The flight controller of a large drone measures its own motion, so rotor vibration has to be kept from it. It will stand on a small platform on four gel mounts, and that platform is your part.

From the platform's centre:
- Mounts: M4 at (±46, ±32) mm, 15 mm across, 0.7 N/mm each. They are screwed from above.
- Controller: 72 × 50 mm, 110 g, with M3 threads in its underside at (±28, ±18) mm.

Rotors turn at 40 Hz in hover, and their blades pass at 80 Hz. The platform on its mounts should ring at about half the lower figure, and mustn't bend in that range itself. It sits under a cover, in dry air. We build 40 craft a year, with one each.

Mass and the mounts' stiffness set the frequency; the first sum takes the 0.7 N/mm given. A plate of 108 × 80 × 2 mm in aluminium weighs about 43 g. With controller, screws and the mounts' upper plates that makes 0.17 kg: √(4 × 700 / 0.17) / 2π = 20 Hz up and down, about half the rotors' 40.

But the platform also rocks, and there mounts of 0.7 N/mm miss the brief. With the controller as an even block 22 mm high, the moment of inertia for rocking end to end is about 0.00013 kg m²: √(4 × 700 × 0.046² / 0.00013) / 2π = 34 Hz. Side to side it is about 32 Hz. Both are too near the rotors' 40. So whoever chooses the mounts is asked for ones of 0.25 N/mm, of the same size and in the same places, each to carry about 42 g. On these the platform rocks at √(4 × 250 × 0.046² / 0.00013) / 2π = 20 Hz end to end and about 19 Hz side to side. Up and down it moves at 12 Hz, lower than half the rotors' 40, which keeps out more of their vibration. The softer mounts sag 1.7 mm under the load, and the plate's holes suit them.

The outline just covers the four mounts. These stand outside the controller, so their screws can be reached from above with it in place. The controller is screwed on from below first, and the two go on the mounts as one unit.

At 2 mm the plate is stiff for so small a span. There is a 40 × 24 mm window in the middle. All eight screw holes are plain clearance holes, since the threads are in the neighbours.

A flat plate needs nothing more than laser-cutting, deburring and anodising. It is cut from 7075-T6 sheet.

CAD program (build123d, mm):

```python
"""Avionics deck."""

from build123d import *

CLEAR = {3: 3.4, 4: 4.5, 5: 5.5, 6: 6.6, 8: 8.4}
WINDOW_R = 8
BUFFER_XY = (46, 32)
AVIONICS_DECK = (108, 80, 2)
CONTROLLER_SCREWS = (28, 18)
QUARTERS = [(1, 1), (-1, 1), (-1, -1), (1, -1)]


def holes(points, d):
    with Locations(*points):
        Circle(d / 2, mode=Mode.SUBTRACT)


def windows(rows):
    for x, y, width, length in rows:
        with Locations((x, y)):
            RectangleRounded(width, length, WINDOW_R, mode=Mode.SUBTRACT)


def avionics_deck_flat():
    with BuildSketch() as flat:
        RectangleRounded(*AVIONICS_DECK[:2], WINDOW_R)
        windows([(0, 0, 40, 24)])
        holes([(a * BUFFER_XY[0], b * BUFFER_XY[1]) for a, b in QUARTERS], CLEAR[4])
        holes([(a * CONTROLLER_SCREWS[0], b * CONTROLLER_SCREWS[1]) for a, b in QUARTERS], CLEAR[3])
    return flat.sketch


with BuildPart() as deck:
    extrude(avionics_deck_flat(), AVIONICS_DECK[2])

result = deck.part
```
